This wheel takes the drive from a motor's sun gear and hands it to a pinion on its own axis. Three go in each joint, 4,500 a year.

The sun has 20 hardened teeth, module 0.4, 20 degrees, no profile shift, and its axis is 12 mm away. It covers heights -0.5 to 3.3, counted from the wheel's rear face, and is slid into mesh endways.

The pinion's seat fills heights 0 to 3, up to a shoulder. It is a toothed stub: 20 involute teeth of module 0.4, shift +0.5, thinned by 0.01 mm, with tips at 8.42 mm and roots at 7.4 mm. The wheel must be in time with them whichever way it is put on.

A 17.6 mm pocket surrounds the wheel. If the other two planets idle, it sees 54 N at the teeth and 0.43 N m at the seat. Keep it light: it swings round with the output.

A 12 mm centre distance against a 20-tooth sun gives 40 teeth, 16.8 mm over the tips. That is two teeth for each one on the pinion, so any position on the stub is in time.

The bore is broached to the stub's tooth form, 0.01 mm tight on the flanks and 0.02 mm on the tips. It ends at 7.7 mm, clear of the stub's roots. A chamfer at both ends starts the press fit.

The flank sees about 475 × √(54 / (2.7 × 8) × 1.5) = 920 MPa in the worst case. I use 42CrMo4 at its tempered hardness, tough against the hard sun, and cut the teeth last so that nothing distorts them.

Ten 1.8 mm holes take out 0.6 g, and leave 0.85 mm under the tooth roots and 0.65 mm outside the bore. Chamfered tooth ends let the sun slide in.

The model, in build123d:

```python
"""Planet wheel."""

import math
from build123d import *

SEAT = 0.01  # interference where a thin ring or hub bears no more; retaining compound helps it
EDGE, LEAD_IN = 0.2, 0.3  # broken edges; chamfers that guide a part in
MODULE, PRESSURE_ANGLE = 0.4, 20
WHEEL_Z = 40
PINION_Z = 20
SHIFT = 0.5  # of the pinion's teeth, whose form the bore takes
THINNING = 0.01
TOOTH_LEAD_IN = 0.4  # turned on the pilot bore of what is broached
WHEEL_W = 3
WHEEL_HOLES, WHEEL_HOLE_D, WHEEL_HOLE_PCD = 10, 1.8, 11.5
SPLINE_D, SPLINE_BORE = 8.4, 7.7  # the wheel sits on its pinion's own teeth, turned down


def tip_d(teeth, shift=0):
    return MODULE * (teeth + 2 + 2 * shift)


def polar(radius, angle):
    return radius * math.cos(math.radians(angle)), radius * math.sin(math.radians(angle))


def half_section(*corners):
    """The half section of a round piece; a corner is (diameter, z) or (diameter, z, chamfer)."""
    with BuildSketch() as section:
        with BuildLine():
            Polyline([(d / 2, z) for d, z, *_ in corners], close=True)
        make_face()
        for d, z, *size in corners:
            if size:
                chamfer(section.vertices().sort_by_distance((d / 2, z, 0))[0], size[0])
    return Plane.XZ * section.sketch


def tooth_flank(teeth, inner_d, outer_d, thinning, shift, points=5):
    """Radius and half angle of a tooth along its involute, from inside to outside."""
    alpha = math.radians(PRESSURE_ANGLE)
    base = MODULE * teeth / 2 * math.cos(alpha)
    at_base = (math.pi / 2 + 2 * shift * math.tan(alpha) - thinning / MODULE) / teeth + math.tan(alpha) - alpha
    first, last = (math.sqrt(max((d / 2 / base) ** 2 - 1, 0.01)) for d in (inner_d, outer_d))
    rolls = [first + (last - first) * k / (points - 1) for k in range(points)]
    return [(base * math.hypot(1, roll), math.degrees(at_base - roll + math.atan(roll))) for roll in rolls]


def toothed(teeth, thinning=THINNING, shift=0, root_d=None, outer_d=None):
    """A spur gear's outline with a tooth on +x; with both diameters given, the room inside a toothed bore."""
    root_d, pitch = root_d or MODULE * (teeth - 2.5 + 2 * shift), 360 / teeth
    flank = tooth_flank(teeth, root_d, outer_d or tip_d(teeth, shift), thinning, shift)
    (foot_r, foot), (tip_r, tip) = flank[0], flank[-1]
    with BuildSketch() as gear:
        with BuildLine():
            for angle in (k * pitch for k in range(teeth)):
                for side in (-1, 1):
                    Spline([polar(r, angle + side * half) for r, half in flank])
                    if foot_r > root_d / 2 + 0.001:
                        Line(polar(root_d / 2, angle + side * foot), polar(foot_r, angle + side * foot))
                CenterArc((0, 0), tip_r, angle - tip, 2 * tip)
                CenterArc((0, 0), root_d / 2, angle + foot, pitch - 2 * foot)
        make_face()
    return gear.sketch


def tooth_spaces(teeth, thinning=THINNING, shift=0):
    """What the hob takes from a turned blank."""
    with BuildSketch() as spaces:
        Circle(tip_d(teeth, shift))
        add(toothed(teeth, thinning, shift, outer_d=tip_d(teeth, shift) + EDGE / 2), mode=Mode.SUBTRACT)
    return spaces.sketch


def wheel_spline():
    """The planet wheel's bore: its pinion's teeth, tight on flanks and tips."""
    return toothed(PINION_Z, THINNING + SEAT, SHIFT, SPLINE_BORE, SPLINE_D)


pilot_d, blank_d = SPLINE_BORE - EDGE, tip_d(WHEEL_Z)
with BuildPart() as wheel:
    revolve(half_section((pilot_d, 0, TOOTH_LEAD_IN), (blank_d, 0, LEAD_IN), (blank_d, WHEEL_W, LEAD_IN), (pilot_d, WHEEL_W, TOOTH_LEAD_IN)), Axis.Z)
    extrude(wheel_spline(), WHEEL_W, mode=Mode.SUBTRACT)
    extrude(tooth_spaces(WHEEL_Z), WHEEL_W, mode=Mode.SUBTRACT)
    with PolarLocations(WHEEL_HOLE_PCD / 2, WHEEL_HOLES):
        Hole(WHEEL_HOLE_D / 2)

result = wheel.part
```
